This link joins an arm's upright first joint to its level second joint. The datum is the first joint's axis and the face on which the link stands.

- Lower face: at height 0, looking down.
- Side face: upright, 128 mm from the axis, its centre 124 mm up.
- On each face sits a sensor ring, Ø196, with a Ø160 pilot 3 mm high. Twelve M8 screws on Ø176 stand out 12.5 mm, and one 6 mm dowel on the same circle stands out 12 mm. The dowel lies toward the side face on the lower ring and at the bottom of the side ring; the screws start 15° from it.
- Power leads and a 6 mm air hose pass from one ring to the other, and a fitter must reach them from above.
- The opening is closed by a Ø126 cap on a foam gasket, Ø126 outside and Ø118 inside. A Ø148 ring with three M3 screws on Ø134 holds the cap down.
- Peak torque on either axis: 840 N m.
- IP54, and the joint must be leak tested.
- 80 a year.

Two round flanges at right angles with a hollow between them suit a casting: A356, sand cast round one core, with a 6 mm wall. Only the two flanges, the crown and the small holes are machined.

Each flange is 24 mm thick, since the M8 threads are 16 mm deep and drilled to 20. A tilting moment of 840 N m puts 4 × 840 / (12 × 0.176) = 1.6 kN on the most loaded of twelve screws. The pilots are bored 5 mm deep, so the 3 mm spigots never bottom. The core leaves a Ø155 way behind each, wide enough for leads that twist as the joints turn.

An 8 mm fillet blends the side branch into the barrel, where the load turns the corner. The top is cut at 22° and has a Ø118 opening, through which a hand reaches the leads. Left as milled, the opening's rim would be sharp and could cut hand and leads, so it has a 0.5 mm chamfer, which still leaves the gasket a land 3.5 mm wide. A tapped M3 hole in the side serves the leak test and is then closed by a screw.

The part in CadQuery (millimetres):

```python
"""Shoulder."""

import math
import cadquery as cq

SHOULDER_HEIGHT = 344
BASE_HEIGHT = 220
J2_FACE = 128  # output face, aside of J1
PITCH = {3: 0.5, 8: 1.25}
SUNK_HEAD = 6.72  # ISO 10642 M3
CLOCKING = 0.2  # round a dowel that only clocks a piece
EDGE, DRESSED = 0.5, 0.25  # a machined chamfer, and an edge that is broken by hand with the abrasive brush
STOCK, CORE_R = 2.5, 3  # castings: on machined faces, and the radius on a core's edges
SPIGOT = 3

# Torque sensor
RING = (196, 16, 160)  # outside, thickness, pilot
COUNT = 12  # screws on each circle
RIM = (176, 8, 20)  # sensor to link: circle, thread, length
DOWEL = (6, 24)  # clocks the sensor on its link: diameter, length
FLANGE_ZONE = 24  # how thick a stub's flange is

J2_Z = SHOULDER_HEIGHT - BASE_HEIGHT
CROWN_X = -8
CROWN_Z = 237
CROWN_TILT = -22
CROWN_BORE = 118
CROWN_SCREWS = 134
SHOULDER_BARREL = ((0, 0, 0, 103, 103), (0, 24, 0, 106, 106), (0, 100, 0, 108, 108), (1, 160, -6, 102, 101), (-2, 202, -15, 92, 89), (-5, 224, -20, 83, 80), (CROWN_X, CROWN_Z, CROWN_TILT, 75, 75))
SHOULDER_STUB = ((15, J2_Z, 90, 88, 90), (60, J2_Z, 90, 98, 97), (J2_FACE - 24, J2_Z, 90, 99, 99), (J2_FACE, J2_Z, 90, 98, 98))
SHOULDER_WALL = 6
SHOULDER_BLEND = 8
PORT_ANGLE, SHOULDER_PORT = 228, 46  # a small screw in the side closes the port for the leak test
PORT_R = 106.6  # the screw's face, 0.3 under the skin


def polar(r, angle):
    return r * math.cos(math.radians(angle)), r * math.sin(math.radians(angle))


def even(rows, count):
    """Rows at even steps, on curves that pass through the given ones and never overshoot them."""
    steps = [math.dist(a[:2] + a[3:], b[:2] + b[3:]) for a, b in zip(rows, rows[1:])]
    rates = [[(v - u) / h for u, v in zip(a, b)] for a, b, h in zip(rows, rows[1:], steps)]
    slopes = [rates[0], *([2 * p * q / (p + q) if p * q > 0 else 0 for p, q in zip(a, b)] for a, b in zip(rates, rates[1:])), rates[-1]]
    out = []
    for i in range(count):
        s, k = i * sum(steps) / (count - 1), 0
        while k < len(steps) - 1 and s > steps[k]:
            s, k = s - steps[k], k + 1
        t, h = s / steps[k], steps[k]
        out.append([(1 + 2 * t) * (1 - t) ** 2 * a + t * (1 - t) ** 2 * h * p + t * t * (3 - 2 * t) * b + t * t * (t - 1) * h * q for a, b, p, q in zip(rows[k], rows[k + 1], slopes[k], slopes[k + 1])])
    return out


def row_plane(row):
    x, z, tilt = row[:3]
    along, across = polar(1, tilt)
    return cq.Plane((x, 0, z), (along, 0, -across), (across, 0, along))


def oval(row):
    """The section of a row, drawn from its -X side."""
    points = [(-row[3] * math.cos(k * math.pi / 12), -row[4] * math.sin(k * math.pi / 12)) for k in range(24)]
    return cq.Workplane(row_plane(row)).spline(points, periodic=True, parameters=list(range(25)), makeWire=True).val()


def flowing(rows, wall=0):
    """A smooth body through the rows, or the room inside its wall."""
    rows = [(x, z, tilt, a - wall, b - wall) for x, z, tilt, a, b in rows]
    count = max(9, round(math.dist(rows[0][:2], rows[-1][:2]) / 17))
    return cq.Workplane(obj=cq.Solid.makeLoft([oval(row) for row in even(rows, count)]))


def creases(body):
    """Where the two largest curved faces of a body meet."""
    curved = [f for f in body.faces().vals() if f.geomType() != "PLANE"]
    first, second = sorted(curved, key=lambda f: f.Area())[-2:]
    return [e for e in first.Edges() if any(e.isSame(other) for other in second.Edges())]


def turned(face, rows):
    """A round cutter that stands on a face, from rows of (diameter, z)."""
    points = [(0, rows[0][1]), *((d / 2, z) for d, z in rows), (0, rows[-1][1])]
    cutter = cq.Workplane("XZ").polyline(points).close().revolve(360, (0, 0, 0), (0, 1, 0))
    return cq.Workplane(obj=cutter.val().moved(cq.Location(face)))


def tapped(face, circle, count, start, m, depth):
    """Cutters for tapped holes on a circle; the core is drilled three pitches deeper."""
    core = round((m - PITCH[m]) * 10 + 0.01) / 10
    drilled = depth + 3 * PITCH[m]
    threads = cq.Workplane(face).workplane(offset=1).polarArray(circle / 2, start, 360, count).circle(m / 2).extrude(-depth - 1)
    cores = cq.Workplane(face).workplane(offset=1).polarArray(circle / 2, start, 360, count).circle(core / 2).extrude(-drilled - 1)
    return threads.union(cores)


CROWN = row_plane(SHOULDER_BARREL[-1])
SHOULDER_FACES = (cq.Plane((0, 0, 0), (1, 0, 0), (0, 0, -1)), cq.Plane((J2_FACE, 0, J2_Z), (0, 0, -1), (1, 0, 0)))

skin = flowing(SHOULDER_BARREL).union(flowing(SHOULDER_STUB))
skin = skin.newObject(creases(skin)).fillet(SHOULDER_BLEND)

room = (
    flowing(SHOULDER_BARREL[1:-1], SHOULDER_WALL).faces("%PLANE").edges().fillet(CORE_R)
    .union(flowing(SHOULDER_STUB[:-1], SHOULDER_WALL + 0.5).faces("%PLANE").edges().fillet(CORE_R))
)
for face, d, depth in [*((face, RING[2] - 2 * STOCK, FLANGE_ZONE + 12) for face in SHOULDER_FACES), (CROWN, CROWN_BORE, 25)]:
    room = room.union(cq.Workplane(face).workplane(offset=5).circle(d / 2).extrude(-depth))

shoulder = skin.faces("%PLANE").edges().chamfer(DRESSED).cut(room)

# Pilot bores
for face in SHOULDER_FACES:
    d = RING[2]
    shoulder = shoulder.cut(turned(face, [(d, -SPIGOT - 2), (d, -EDGE), (d + 2 * EDGE, 0), (d + 2 * EDGE, 0.1)]))

# A cone chamfers the opening's rim, past which hand and leads go
shoulder = shoulder.cut(turned(CROWN, [(CROWN_BORE - 2 * EDGE, -2 * EDGE), (CROWN_BORE + 4 * EDGE, EDGE)]))

# For the screws and the dowel of each torque sensor
circle, m, length = RIM
pin_d, pin = DOWEL
for face in SHOULDER_FACES:
    depth = round(length - RING[1] + m + 0.5 + 2.5 * PITCH[m])
    shoulder = shoulder.cut(tapped(face, circle, COUNT, 180 / COUNT, m, depth))
    dowel_hole = cq.Workplane(face).workplane(offset=1).moveTo(circle / 2, 0).circle((pin_d + CLOCKING) / 2).extrude(-(pin / 2 + 1) - 1)
    shoulder = shoulder.cut(dowel_hole)

# Crown screws
shoulder = shoulder.cut(tapped(CROWN, CROWN_SCREWS, 3, 0, 3, 7))

# Port, countersunk; the skin is curved and stands over its face
port_face = cq.Plane((*polar(PORT_R, PORT_ANGLE), SHOULDER_PORT), (0, 0, 1), (*polar(1, PORT_ANGLE), 0))
above = 1.5
shoulder = shoulder.cut(turned(port_face, [(3, -9), (3, (3 - SUNK_HEAD) / 2), (SUNK_HEAD, 0), (SUNK_HEAD + 2 * above, above + 0.01)]))

result = shoulder
```
